Four lifting points let a site crane pick up a 320 kg robot on vertical slings, each by a DIN 580 M12 eyebolt with a 20.5 mm shank. Taking the underside of the hull's 6 mm steel rim as zero, the rim has a 20.2 mm hole, an open gap of 1.6 mm lies above it, outside the hull's foam joint, and then comes a 3 mm deck whose top, at 10.6 mm, must stay flush; two of the points also locate the deck, one in a 20.6 mm hole and one in a slot of that width. Allow for only two slings pulling, with a factor of two for snatch: 3.1 kN on one point.

The pull of 3.1 kN should go into the thick rim and not hang on a weld. So the socket goes in from below, and a 24 mm collar bears up against the rim. Its ring of contact is about 130 mm², which makes 24 MPa. The weld only keeps it in place.

Above the collar a 20 mm neck passes through rim, gap and deck and ends flush at 10.6 mm. It has 0.6 mm of play in the deck's locating hole, and a 1 mm chamfer leads the deck on.

The collar is 10 mm deep, so the M12 thread runs through 20.6 mm and takes the eyebolt's whole shank. The neck's wall, 4 mm round the thread, has 201 mm² and sees 16 MPa.

It is a plain turned part in S235, tapped right through and parted off the bar.

The part in CadQuery (millimetres):

```python
"""Hoist socket. Its shoulder, z = 0, pulls up under the hull's rim; its neck ends flush with the deck, which one socket locates in a hole and one in a slot."""

import cadquery as cq

SHEET = 3
SEATED = 1.6
HULL_RIM = 6
HOIST_D = 20


def half_section(points):
    """Radii and heights of a turned piece, ready to revolve about Z."""
    return cq.Workplane("XZ").polyline(points).close()


r, top = HOIST_D / 2, HULL_RIM + SEATED + SHEET
socket = half_section(
    [(6, -10), (r + 2, -10), (r + 2, 0), (r, 0), (r, top - 1), (r - 1, top), (6, top)]
).revolve(360, (0, 0, 0), (0, 1, 0))

result = socket
```
